A lid closes the housing at a robot's shoulder, over two servo motors that stick out of the opening. The datum is the centre of the housing's joint face.

- Joint face: 300 mm outside diameter. An O-ring lies in the housing at 291 mm. Eight M6 threads sit on a 276 mm circle, each with its own small O-ring in the housing.
- The motors' plugs reach 63 mm above the face at 80 mm from the centre, on two opposite sides.
- Screw heads must be sunk, and reached straight from above.
- People work beside the arm, so the outside must be smooth and rounded.
- Hosed down, IP67; the lid comes off for service.
- It carries no load but knocks.
- We need 800 a year.

The lid is a shell open to one side with no undercuts, so a reusable metal mould suits it: gravity die casting in A356, then facing, drilling and paint.

A dome 93 mm high gives about 70 mm of room inside at the 80 mm radius, so the 63 mm plugs clear. The wall is 4.5 mm, as it only takes knocks. Low on the sides, 15 mm above the joint, it thins to about 3.3 mm, where the thick rim beside it stiffens it. This thin band sets before the dome, so the mould must feed the dome directly, not through the rim. The sealing face is a land 9 mm wide, which covers the O-ring at 291 mm.

The dome starts close to the rim's edge, so it would stand over the screws, 12 mm in. Four rounded hollows cut it back, each serving two screws. Their sides have 4° of draft, which also frees the casting from the mould, and their floors lie 11 mm above the joint. There the M6 heads sink 6.5 mm and leave 4.5 mm under them. The cover's inside follows the hollows, so the wall continues round the screws.

Left plain, the edges where the hollows' sides and floors cut the dome would be sharp, at about 90° or less at the hollows' ends, and unsafe to work beside. So the mould rounds them by 2 mm, like the rim's edge. The floors' outer edges stand only 1 mm above the rim, so there the rounding runs down into the rim's top.

The part in FreeCAD (millimetres):

```python
"""Shoulder cover."""

import math
import FreeCAD as App
import Part
from FreeCAD import Vector

RIM = 150  # radius of the joint face
SCREWS = 8
FIRST = 180  # angle of the first screw
SCREW = 6  # thread
DOME = [(147, 9.5), (127, 39), (100, 63), (55, 85), (0, 93)]  # (radius, height)

COVER_WALL = 4.5
CLEAR = 6.6  # ISO 273
SINK = 11
COVER_RIM, COVER_LAND = 11, 9  # thickness at the screws, from which their heads are sunk, width of the sealing face
COVER_SCREW_INSET = 12
SCALLOP, SCALLOP_DRAFT, SCALLOP_ROUND = 12.5, 4, 2  # half width, degrees, radius of the edges where the hollows cut the dome
Z_AXIS = Vector(0, 0, 1)


def polar(r, angle, z=0):
    return Vector(r * math.cos(math.radians(angle)), r * math.sin(math.radians(angle)), z)


def domed(curve, foot):
    """A body of revolution under a smooth curve of (radius, z) that ends on the axis, closed by the corners in foot."""
    points = [Vector(r, 0, z) for r, z in curve]
    corners = [Vector(r, 0, z) for r, z in foot]
    first, second = (p - points[0] for p in points[1:3])
    first.normalize()
    second.normalize()
    spline = Part.BSplineCurve()
    spline.interpolate(Points=points, InitialTangent=first * 2 - second, FinalTangent=Vector(-1, 0, 0))
    outline = Part.makePolygon([points[-1], *corners, points[0]])
    half = Part.Face(Part.Wire([spline.toShape(), *outline.Edges]))
    return half.revolve(Vector(0, 0, 0), Z_AXIS, 360)


def slot(r, span, half, z):
    """The outline of a slot with round ends along an arc about Z."""
    arcs = [
        Part.Arc(polar(r + half, 0, z), polar(r + half, span / 2, z), polar(r + half, span, z)),
        Part.Arc(polar(r + half, span, z), polar(r, span, z) + polar(half, span + 90), polar(r - half, span, z)),
        Part.Arc(polar(r - half, span, z), polar(r - half, span / 2, z), polar(r - half, 0, z)),
        Part.Arc(polar(r - half, 0, z), polar(r, 0, z) + polar(half, -90), polar(r + half, 0, z)),
    ]
    return Part.Wire([arc.toShape() for arc in arcs])


def scallop(span, grow, floor):
    """A drafted hollow along the angle between two cover screws."""
    r, slope = RIM - COVER_SCREW_INSET, math.tan(math.radians(SCALLOP_DRAFT))
    outlines = [slot(r, span, SCALLOP + grow + (z - COVER_RIM) * slope, z) for z in (floor, 130)]
    hollow = Part.makeLoft(outlines, True, True)
    if not grow:
        edges = [e for e in hollow.Edges if e.CenterOfMass.z < floor + 0.1]
        hollow = hollow.makeFillet(3, edges)  # leaves the floor flat right out to the dome
    return hollow


def scallops(grow=0, floor=COVER_RIM):
    """The screws lie in pairs."""
    step = 360 / SCREWS
    hollow = scallop(step, grow, floor)
    return [hollow.rotated(Vector(0, 0, 0), Z_AXIS, FIRST + k * step) for k in range(0, SCREWS, 2)]


def cover_skin():
    skin = domed(DOME, [(0, DOME[0][1])])
    skin = skin.rotated(Vector(0, 0, 0), Z_AXIS, FIRST - 180 / SCREWS)  # its seam lies between two hollows
    skin = skin.cut(scallops())
    dome = max(skin.Faces, key=lambda face: face.BoundBox.ZMax)
    mouths = [wire for wire in dome.Wires if not wire.isSame(dome.OuterWire)]
    skin = skin.makeFillet(SCALLOP_ROUND, [edge for mouth in mouths for edge in mouth.Edges])
    # The rim comes last, as the rounding of the floors' outer edges runs down into it
    rim = Part.makeCone(RIM, RIM - 0.4, COVER_RIM - 1)
    rim = rim.makeFillet(2, [e for e in rim.Edges if e.CenterOfMass.z > COVER_RIM - 1.1])
    return skin.fuse(rim)


def cover_room():
    land = RIM - COVER_LAND
    curve = [(r * (1 - COVER_WALL / RIM), z - COVER_WALL * (1 - 0.6 * (r / RIM) ** 2)) for r, z in DOME[1:]]
    room = domed([(land - 0.8, COVER_RIM + 4), *curve], [(0, -4), (land, -4)])
    return room.cut(scallops(COVER_WALL, -5))


def cover_holes():
    holes = []
    for k in range(SCREWS):
        angle = FIRST + k * 360 / SCREWS
        r, seat = RIM - COVER_SCREW_INSET, COVER_RIM - (SCREW + 0.5)
        holes.append(Part.makeCylinder(CLEAR / 2, COVER_RIM, polar(r, angle, -1)))
        holes.append(Part.makeCylinder(SINK / 2, COVER_RIM + 2 - seat, polar(r, angle, seat)))
    return holes


part = cover_skin().cut(cover_room())
result = part.cut(cover_holes())
Part.show(result)
```
